Pushed in by body weight, this valve throttles the oil that lets an artificial knee bend. Distances are below the mouth of the oil port.

- Port: 2.5 mm diameter, 3.9 mm deep, with oil at up to 330 bar. The oil leaves by a 3.1 mm drilling centred at 1.7 mm.
- Guide bore: 5.2 mm diameter down to 9.6 mm. Below it, a 9 mm spring room reaches 16.8 mm.
- A retainer with a 5 mm hole closes the room from 16.8 to 18.3 mm.
- A 7 mm coil spring pushes the valve outward. A plunger with a flat 3.2 mm nose touches it at 20.3 mm and tilts by up to 4° against it.
- Travel is 2.3 mm inward. The first 0.7 mm must leave the flow free, and then resistance grows. It must never shut off or jam.
- Body weight works against a bumper of 135 N/mm, preloaded by 0.5 mm, and after 1.1 mm of travel also against a buffer of 1500 N/mm. 25 kg on the leg must bring the valve to its port.
- No oil may reach the spring room.
- 1,500 a year.

The port must never close, so the valve has no seat. It ends in a needle that enters the port with a gap all round. At rest the tip stands 1.35 mm short of the mouth. It is 2.39 mm in diameter and grows to 2.45 mm over 0.85 mm, so the gap narrows from 0.056 to 0.025 mm. Further travel only pushes the needle deeper, and it cannot jam. The resistance has to be tested.

The 1.35 mm leave the flow free for the first 0.7 mm. With a needle 0.65 mm longer, the ring-shaped opening between tip and mouth would be smaller than the port after only 0.06 mm of travel, and at 0.6 mm it would be down to a fifth of the port's area. Now the tip is still 0.65 mm away after 0.7 mm of travel, and the opening is π x 2.44 x 0.65 = 5.0 mm², against the port's 4.9 mm².

The needle reaches the port only after 1.35 mm. With the bumper and buffer of the brief, that takes 135 x 1.85 + 1500 x 0.25 = 625 N, against 135 x 1.2 = 162 N at 0.7 mm. This is almost 100 kg on the leg instead of 25 kg, and the knee could give way under its wearer. So the bumper's designer is asked to soften it to 88 N/mm, which brings the needle to the port at 88 x 1.85 = 163 N. The buffer's designer is asked to make it 0.25 mm shorter in the middle, so that it comes into play only then, and to slope its top by 3°, down toward the heel. The retainer has tilted by that much when it meets the buffer, and on a level top its rear edge would touch 0.2 mm too soon. This valve must not be fitted without both changes.

High pressure meets only the 2.5 mm port's area: 33 MPa x 4.9 mm² = 162 N. On the full 5.2 mm bore it would be 700 N.

The valve is turned in one piece from stainless 420. A 5.15 mm spool guides it and carries a 1 mm O-ring below the oil drilling. An 8 mm collar takes the spring and rests on the retainer. The button's end has a small flat with a 20° cone round it, so a 4° tilt doesn't bring its edge down.

CAD program (build123d, mm):

```python
"""Stance valve. Z points up into the oil port, whose mouth lies at z = -19.7."""

from build123d import *

FOOT_Z = -38
VALVE_BORE = 5.2
STANCE_SEAT = -19.7
STANCE_FREE, TIP_ROOM = 0.7, 0.65  # after its free travel the tip is still so far from the mouth that the port stays the narrowest place
NEEDLE_TAPER, NEEDLE_GAPS = 0.85, (0.056, 0.025)  # it never shuts: the knee yields through the gap round it
STANCE_PORT_D = 2.5
RETAINER_BORE = 5
RETAINER_T = 1.5
PLUNGER_Z = (-63.5, -40)


def outline(points, plane=Plane.XZ):
    """A closed face. A third number is the radius of the arc that leads to its point, positive if it runs anticlockwise."""
    with BuildSketch(plane) as sketch:
        with BuildLine():
            for a, b in zip(points, points[1:] + points[:1]):
                if len(b) == 3:
                    RadiusArc(a[:2], b[:2], -b[2])
                else:
                    Line(a[:2], b)
        make_face()
    face = sketch.sketch.face()
    return face if face.normal_at().dot(plane.z_dir) > 0 else -face


def groove(r, root, start, width):
    """The four corners of a groove in a turned outline that runs upward."""
    return [(r, start), (root, start), (root, start + width), (r, start + width)]


SPOOL_R, SEAL_ROOT, SEAL_W = VALVE_BORE / 2 - 0.025, 1.75, 1.3
STANCE_SEAL = -27.8
COLLAR_Z = FOOT_Z + RETAINER_T
NEEDLE_TIP = STANCE_SEAT - STANCE_FREE - TIP_ROOM
NEEDLE_Z, TIP_R, NEEDLE_R = NEEDLE_TIP - NEEDLE_TAPER, *(STANCE_PORT_D / 2 - gap for gap in NEEDLE_GAPS)
STANCE_VALVE = [(0, PLUNGER_Z[1]), (1, PLUNGER_Z[1]), (RETAINER_BORE / 2 - 0.12, PLUNGER_Z[1] + 0.5), (RETAINER_BORE / 2 - 0.12, COLLAR_Z), (4, COLLAR_Z), (4, COLLAR_Z + 1), (SPOOL_R, COLLAR_Z + 1),
                *groove(SPOOL_R, SEAL_ROOT, STANCE_SEAL, SEAL_W), (SPOOL_R, NEEDLE_Z - 2.1), (NEEDLE_R, NEEDLE_Z - 2.1), (NEEDLE_R, NEEDLE_Z), (TIP_R, NEEDLE_TIP), (0, NEEDLE_TIP)]

with BuildPart() as valve:
    revolve(outline(STANCE_VALVE))

result = valve.part
```
